An obstacle radar hangs under a drone's nose, and something has to hold it there at the right angle.
- Datum: the line of two screws in the flat roof of a bay, at x = ±22 mm. They are 4.2 mm tapping screws, driven from below.
- The bay's rear wall is 11.7 mm behind that line; its side walls are at x = ±55.7 mm at the roof.
- Radar: 190 g, 110 mm wide, 102 mm high. Two M4 threads in its back at x = ±22 mm, 38 mm ahead of the datum and 60 mm below the roof. Its centre is level with them to within 5 mm.
- The radar's back stands at 70 degrees to the roof and faces the aircraft's rear.
- The radar's lead leaves its back at x = 0, 27 mm below the roof. It rises through the roof at x = 0 on the datum line, in a bought grommet for a 16 mm hole in 3 mm sheet. The roof's own hole is 21 mm wide and clears the grommet's flange.
- Knocks of 100 N on the radar's face; rain and spray.
- 2,000 a year.

Two flat faces at a fixed angle make this a strip with one bend. I laser-cut it from 3 mm 5052-H32, which bends without cracking at an inside radius of 3 mm, and anodise it.

The strip is 80 mm wide, which leaves 15.7 mm to each side wall of the bay. The roof plate is 22.5 mm long from the start of the bend and ends 1.2 mm short of the bay's wall. The leg is 74 mm long and runs 14 mm past the radar's screws.

The weak section is the line through the two screw holes and the grommet hole, where 55 mm of width remains. A 100 N knock on the radar's middle acts about 67 mm from it: 6.7 N m on 82.5 mm3 is 81 MPa, and the sheet yields at about 190. On the radar's lower edge the same knock acts about 117 mm away: 11.7 N m, or 142 MPa. This knock sets the width: a strip of 64 mm keeps only 39 mm at the holes, or 58.5 mm3, and at 200 MPa it stays bent. The grommet hole's edge is only 4 mm from the bend, less than two thicknesses of the sheet, so bending can pull it oval. The laser therefore cuts it 12 mm wide, and it is drilled out to 16 mm after bending.

A plain leg covers the place where the lead leaves the radar's back. This one therefore has a 16 mm hole there, at x = 0 and 25 mm from the end of the bend, with its edges deburred. Beside it 64 mm of width remains, more than at the roof's screws.

The model, in CadQuery:

```python
"""Radar bracket, drawn upside down: the roof is z = 0 and z points down; y points forward from the start of the bend, and the line of the roof's screws is at y = -12."""

from math import cos, radians, sin
import cadquery as cq

CLEAR = {3: 3.4, 4: 4.5, 5: 5.5, 6: 6.6, 8: 8.4}
RADAR_SCREWS = [(-22, -390), (22, -390)]
SHEET = 3
SHEET_R = 3
RADAR_BEND, RADAR_KNEE, RADAR_LEG, RADAR_HOLES = 70, -402, 74, [(-22, 60), (22, 60)]
RADAR_PLATE = (40, 22.5)
GROMMET_HOLE = 16
RADAR_LEAD_HOLE = (16, 0, 25)  # diameter, and place on the leg: the lead leaves the radar's back here


def bent_strip(first, second, angle, half):
    """Sheet that runs along -y on z = 0 (its underside), ending in a bend up through the angle at y = 0 and a second leg."""
    r, a = SHEET_R + SHEET, radians(angle)

    def bend(radius, turned, along=0):
        """A point on the bend, or further along its tangent, as (y, z)."""
        return (radius * sin(turned) + along * cos(turned), r - radius * cos(turned) + along * sin(turned))

    return (
        cq.Workplane("YZ")
        .moveTo(-first, 0)
        .lineTo(0, 0)
        .threePointArc(bend(r, a / 2), bend(r, a))
        .lineTo(*bend(r, a, second))
        .lineTo(*bend(SHEET_R, a, second))
        .lineTo(*bend(SHEET_R, a))
        .threePointArc(bend(SHEET_R, a / 2), (0, SHEET))
        .lineTo(-first, SHEET)
        .close()
        .extrude(half, both=True)
    )


def radar_leg():
    """The outer face of the radar bracket's leg, in the bracket's coordinates; y runs down the leg."""
    r, a = SHEET_R + SHEET, radians(RADAR_BEND)
    return cq.Plane((0, r * sin(a), r - r * cos(a)), (1, 0, 0), (0, -sin(a), cos(a)))


bracket = bent_strip(RADAR_PLATE[1], RADAR_LEG, RADAR_BEND, RADAR_PLATE[0])

plate_holes = (
    cq.Workplane("XY")
    .pushPoints([(x, RADAR_KNEE - y) for x, y in RADAR_SCREWS])
    .circle(CLEAR[4] / 2)
    .moveTo(0, RADAR_KNEE - RADAR_SCREWS[0][1])
    .circle(GROMMET_HOLE / 2)
    .extrude(SHEET)
)
leg_holes = (
    cq.Workplane(radar_leg())
    .pushPoints(RADAR_HOLES)
    .circle(CLEAR[4] / 2)
    .moveTo(*RADAR_LEAD_HOLE[1:])
    .circle(RADAR_LEAD_HOLE[0] / 2)
    .extrude(SHEET)
)

result = bracket.cut(plate_holes).cut(leg_holes)
```
